A plastic divider stands between the two air spaces of a small rotary motor, and this part must close every gap round it against 0.7 MPa, 1.05 at proof, while a greased 8.4 mm steel hub turns against it. The divider has grooves 1.6 mm wide with floors 5.7 and 10.1 mm from the shaft's axis, is 12.2 mm long, and has a 3.85 mm peg on each end, 7.7 mm from the axis, that brings it to 16.8 mm overall. The chamber is 23 mm across and 14 mm long with 2 mm corners, the pegs enter pockets whose mouths are 4.6 mm wide, and 20,000 are needed a year for use at 5 to 60 °C.

The leak path runs round four sides of the divider and also into both peg pockets. One closed nitrile frame covers all of it without a cut end. To fit it, one ring goes on its peg and the 12.1 mm window is stretched to 14.5 mm to pass the other, about 20 per cent, which nitrile allows.

The frame is 1.1 mm thick in the 1.6 mm grooves, so it can spread sideways. It stands 0.18 mm beyond the hub, wall and floors. On the hub side that is 0.18 of 1.68 mm, or 11 per cent: enough to seal without a heavy drag on the turning steel.

A 5.8 mm ring round each peg covers the 4.6 mm pocket mouth with at least 0.5 mm to spare all round. The frame is compression moulded, parted along its flank, with a side pin for each peg hole.

CAD program (build123d, mm):

```python
"""Stopper seal. A frame that lies in the stopper's grooves, with a ring round each peg. Its inner corners end where the hub's steel ends."""

from build123d import *

BODY_D = 34
BODY_L = 20
CAVITY_D = 23
CAVITY_L = 14
CAVITY_CORNER = 2
HUB_D = 8.4
SQUEEZE = 0.18
PEG_R = 7.7
PEG_D = 3.85
STOPPER_L = 12.2
STOPPER_W = 7.8
STOPPER_SEAL_T = 1.1
GROOVE_IN = 5.7
GROOVE_OUT = 10.1
PEG_RING_D = 5.8
SEAL_WINDOW = STOPPER_L - 0.1  # the seal grips the stopper's drafted ends


def outline(points, plane=Plane.XY):
    """A closed sketch through (u, v) points; a third number rounds that corner."""
    area = sum(a[0] * b[1] - a[1] * b[0] for a, b in zip(points, points[1:] + points[:1]))
    with BuildSketch(plane) as sketch:
        Polygon(*[p[:2] for p in (points if area > 0 else points[::-1])], align=None)
        for u, v, radius in (p for p in points if len(p) == 3):
            fillet(sketch.vertices().sort_by_distance((u, v, 0))[0], radius)
    return sketch.sketch


def section(points):
    """Half a section, as (radius, z), to revolve about Z."""
    return outline(points, Plane.XZ)


HUB_END = CAVITY_L / 2  # the ground hub reaches both floors, so the stopper's seal runs on steel only


def vane_face(inset, corner, y=0):
    """The cavity's half section, drawn in by inset."""
    x, z = CAVITY_D / 2 - inset, CAVITY_L / 2 - inset
    return outline([(0, -z), (x, -z, corner), (x, z, corner), (0, z)], Plane.XZ.offset(y))


hub = [(HUB_D / 2 - SQUEEZE, HUB_END - SQUEEZE), (HUB_D / 2 + 2 * SQUEEZE, HUB_END + 2 * SQUEEZE), (0, HUB_END + 2 * SQUEEZE)]
with BuildPart() as part:
    Box(BODY_D, STOPPER_SEAL_T, BODY_L, align=(Align.MIN, Align.CENTER, Align.CENTER))
    with Locations((PEG_R, 0, 0)):
        Cylinder(PEG_RING_D / 2, BODY_L)
    with Locations((GROOVE_IN, 0, 0)):
        Box(GROOVE_OUT - GROOVE_IN, STOPPER_W, SEAL_WINDOW, align=(Align.MIN, Align.CENTER, Align.CENTER), mode=Mode.SUBTRACT)
    with Locations((0, STOPPER_W + STOPPER_SEAL_T), (0, -STOPPER_W - STOPPER_SEAL_T)):
        Box(BODY_D, 2 * STOPPER_W + STOPPER_SEAL_T, SEAL_WINDOW, mode=Mode.SUBTRACT)
    revolve(vane_face(-SQUEEZE, CAVITY_CORNER + SQUEEZE), Axis.Z, mode=Mode.INTERSECT)
    revolve(section(hub + [(r, -z) for r, z in hub[::-1]]), Axis.Z, mode=Mode.SUBTRACT)
    with Locations((PEG_R, 0, 0)):
        Cylinder(PEG_D / 2, BODY_L, mode=Mode.SUBTRACT)

result = part.part
```
